Four of these go under each spraying drone, 800 a year, one on every end of its two skids. Datum: the end of the skid, a level tube of 18 mm outside diameter.

The foot is the only thing that should touch the ground. A metal tee sits on the tube from 44 mm inboard and reaches 12.9 mm below the tube's axis; it must stay clear of a flat floor, also in a hard landing, when one foot takes up to 380 N. At rest the full craft puts about 61 N on each.

It should slide on truck beds as little as possible, stay on when the drone is dragged, and come off by hand for replacement. It lives in mud, sun, crop chemicals and rinse water.

EPDM stands sun, water and most crop chemicals, and is moulded over a plain core.

The foot is a closed sleeve, 34 mm across and 38 mm long. Its radius of 17 mm puts the tee 4 mm above the floor. Under 380 N, spread over about 17 x 30 mm, the pressure is 0.75 MPa. With rubber of some 4 MPa modulus the 8.4 mm wall gives about 1.6 mm, so the tee stays clear; the real hardness has to be tested.

The bore is 17.2 mm for an 18 mm tube. That stretch of 0.8 mm grips without glue, over 33 mm of length, and a hand can still twist the foot off. It ends 11 mm short of the tee.

A 5 mm end wall covers the tube's sawn edge, and its 8 mm round lets the foot ride over stones when dragged. A 1 mm chamfer in the mouth starts it on the tube.

CAD program (build123d, mm):

```python
"""Foot. The skid's end lies at z = 0."""

from build123d import *

DOWN = (Align.CENTER, Align.CENTER, Align.MAX)
CUT = Mode.SUBTRACT
FOOT_D, FOOT_L, FOOT_END, FOOT_BORE = 34, 38, 5, 17.2


def circles(shape, radius):
    return shape.edges().filter_by(GeomType.CIRCLE).filter_by(lambda e: abs(e.radius - radius) < 1e-3)


with BuildPart() as foot:
    with Locations((0, 0, FOOT_END)):
        Cylinder(FOOT_D / 2, FOOT_L, align=DOWN)
    fillet(circles(foot, FOOT_D / 2).sort_by(Axis.Z)[-1], 8)
    Cylinder(FOOT_BORE / 2, FOOT_L, align=DOWN, mode=CUT)
    chamfer(circles(foot, FOOT_BORE / 2).sort_by(Axis.Z)[0], 1)

result = foot.part
```
